Connect a gear at the foot of a quadcopter's rotor tower to the propeller on top. Heights from the floor:

- Gear: plastic hub with a blind 2.96 mm bore from z = 7.4 up to 11.4, to be pressed on for good.
- Bearings, 3 mm bore: z = 11.5 to 13.5 and 30.3 to 32.3. The shaft must slide through both by hand.
- Propeller: its hub starts at z = 32.4 and has a bore that narrows from 3.15 mm to 2.97 at z = 42.8. A 1.4 mm screw crosses it at z = 36.5, and users undo it to change the propeller.

It turns at up to 7,800 rpm with 5.2 mN·m at peak and 0.5 N of lift. Wet grass is likely, and mass matters: the whole craft weighs about 100 g. Make it for 400,000 a year.

Torque and lift are tiny, so stiffness in a crash, rust and mass decide. I use stainless 304 tube, 3 mm with a 2 mm bore. It weighs about 1.1 g, where solid rod would weigh 2.0.

The tube is bought bright and drawn to 2.99 mm, which slides through the bearings with 0.01 mm of play and needs no grinding. It is cut to 35.2 mm, so it runs from the gear's floor at z = 7.4 to z = 42.6, 0.2 mm short of the end of the propeller's bore. Both outer ends have a 0.2 mm chamfer to enter bearings and gear.

The lowest 3.5 mm is knurled to bite into the plastic hub, with ridges 0.04 mm high, and ends at z = 10.9, short of the lower bearing; the drawing shows it plain. A 1.5 mm cross hole, 29.1 mm from the lower end, lets the propeller's screw pass through. The screw carries both lift and torque: 5.2 mN·m across the 2.5 mm between the walls' middles is 2.1 N at each wall.

The model, in FreeCAD:

```python
"""Rotor shaft. Its origin is its lower end, 7.4 mm above the floor."""

import FreeCAD as App
import Part
from FreeCAD import Vector

SHAFT_D = 3
SHAFT_PLAY = 0.01
SHAFT_BORE = 2
SHAFT_Z = 7.4
SHAFT_LENGTH = 35.2
SHAFT_CHAMFER = 0.2
CROSS_HOLE_D = 1.5
END_PLAY = 0.12
TOWER_TOP = 32.3
PROP_Z = TOWER_TOP + END_PLAY
CROSS_Z = 4.1

# bright tube, drawn to size for two MR63 bearings
# the main gear's seat is knurled, and drawn plain
shaft = Part.makeCylinder((SHAFT_D - SHAFT_PLAY) / 2, SHAFT_LENGTH)
rims = [e for e in shaft.Edges if isinstance(e.Curve, Part.Circle)]
shaft = shaft.makeChamfer(SHAFT_CHAMFER, rims)
shaft = shaft.cut(Part.makeCylinder(SHAFT_BORE / 2, SHAFT_LENGTH))
cross_hole = Part.makeCylinder(
    CROSS_HOLE_D / 2,
    2 * SHAFT_D,
    Vector(0, -SHAFT_D, PROP_Z + CROSS_Z - SHAFT_Z),
    Vector(0, 1, 0),
)
shaft = shaft.cut(cross_hole)

result = shaft
Part.show(result)
```
